- Function: carries the high/low range gear of a tracked tiller's gearbox and passes its torque to the steering stage.
- All positions are from the gearbox's middle plane; right is positive.
- Ball bearings 6205 (25 mm bore, 15 mm wide), with inner faces at −131 and +131 mm. Closed caps begin just beyond them.
- A sliding gear cluster, 54 mm long with a 30 mm bore and an 8 mm keyway, works from 20 to 74 mm in low and from 58 to 112 mm in high.
- The shaft drives a wheel of 65 teeth, module 3, profile shift −0.3, face −14 to +14 mm, at 120 mm centre distance. Reduction is 4.33.
- Torque is 89 N m with both tracks at their 640 N m limit.
- Splash oil; hirers shift roughly.
- 300 a year.

The reduction calls for a 15-tooth pinion, whose root is only 39.3 mm across. A separate pinion on a 30 mm shaft would have under 5 mm of wall, less its keyway. The teeth are therefore cut on the shaft itself.

That makes 16MnCr5 the material: turned, key seat milled, hobbed, case-hardened and ground. A profile shift of +0.3 prevents undercut. The pinion is 30 mm wide, 1 mm more than the wheel at each side, so small end errors cost no tooth contact.

To the right the shaft is 29.94 mm, so the cluster slides. A 90 mm key serves both positions. In low range 45 mm of it carries: 89,000 / 15 / (3 x 45) = 44 N/mm², a low pressure for a keyway that also has to slide.

The seats step down to 25 mm, which gives each bearing a shoulder at 131 mm. The ends stop 1 mm short of the bearings' outer faces.

The model, in CadQuery:

```python
"""Range shaft."""

import math
import cadquery as cq


def polar(radius, angle):
    return radius * math.cos(math.radians(angle)), radius * math.sin(math.radians(angle))


BEARINGS = {6205: (25, 52, 15)}
KEYS = {30: (8, 7, 4)}  # DIN 6885 by shaft: width, height, depth in the shaft
RUN = 0.06
SEAT = 0.01
EDGE, BACKLASH = 0.5, 0.15
CENTRE = (3, 15, 65)
PINION_SHIFT = 0.3
SHOULDER_X = 131
BEARING_END = SHOULDER_X + BEARINGS[6205][2]
CENTRE_HALF = 14


def turned(diameter, start, end, chamfered):
    """One step of the shaft, with a lead-in chamfer round the chosen end faces."""
    step = cq.Workplane("XY", origin=(0, 0, start)).circle(diameter / 2).extrude(end - start)
    return step.faces(chamfered).edges().chamfer(EDGE)


def tip_d(module, teeth, shift=0):
    return module * (teeth + 2 + 2 * shift)


def tooth_gap(module, teeth, start, width, shift=0):
    """The gap that a 20 degree hob leaves, from height start; it lies on +X."""
    r, nose, slope = module * teeth / 2, 0.3 * module, math.tan(math.radians(20))
    half, deep = math.pi * module / 4 + BACKLASH / 2, (1.25 - shift) * module - nose
    corner = half - (1.25 * module - nose) * slope - nose / math.cos(math.radians(20))

    def rolled(depth, across, on_hob):
        return polar(math.hypot(r - depth, across), math.degrees(math.atan2(across, r - depth) - (across - on_hob) / r))

    flank = [rolled(deep + nose * math.sin(a), deep / math.tan(a) + nose * math.cos(a), corner + nose * math.cos(a)) for a in map(math.radians, (90, 62, 42, 30))]
    top = r * math.sin(math.radians(20)) ** 2 - math.sin(math.radians(20)) * math.sqrt((tip_d(module, teeth, shift) / 2 + 0.3) ** 2 - (r * math.cos(math.radians(20))) ** 2)
    low = min(deep, 0.6 * r * math.sin(math.radians(20)) ** 2)
    flank += [rolled(d, d / slope, half - (d + shift * module) * slope) for d in (low + (top - low) * k / 4 for k in range(5))]
    other = [(x, -y) for x, y in flank]
    beyond = (math.hypot(*flank[-1]) + module, 0)
    return (
        cq.Workplane("XY", origin=(0, 0, start))
        .moveTo(*other[0])
        .lineTo(*flank[0])
        .spline(flank[1:], includeCurrent=True)
        .lineTo(*beyond)
        .lineTo(*other[-1])
        .spline(other[-2::-1], includeCurrent=True)
        .wire()
        .extrude(width)
    )


def cut_teeth(body, module, teeth, start, width, shift=0):
    """Cut the gaps all round; a tooth stands on +X."""
    gap = tooth_gap(module, teeth, start, width, shift)
    for k in range(teeth):
        body = body.cut(gap.rotate((0, 0, 0), (0, 0, 1), (k + 0.5) * 360 / teeth))
    return body


def key_seat(d, middle, length):
    width, _, depth = KEYS[d]
    floor = cq.Plane(origin=(d / 2 - depth, 0, middle), xDir=(0, 0, 1), normal=(1, 0, 0))
    return cq.Workplane(floor).slot2D(length, width).extrude(depth + 1)


RANGE_KEY = (30, 70, 90)

half = CENTRE_HALF + 1
pinion = turned(tip_d(*CENTRE[:2], PINION_SHIFT), -half, half, "<Z or >Z")
pinion = cut_teeth(pinion, *CENTRE[:2], -half, 2 * half, PINION_SHIFT)

result = (
    pinion
    .union(turned(30, -SHOULDER_X, -half, "<Z"))
    .union(turned(30 - RUN, half, SHOULDER_X, ">Z"))
    .union(turned(25 + SEAT, 1 - BEARING_END, -SHOULDER_X, "<Z"))
    .union(turned(25 + SEAT, SHOULDER_X, BEARING_END - 1, ">Z"))
    .cut(key_seat(*RANGE_KEY))
)
```
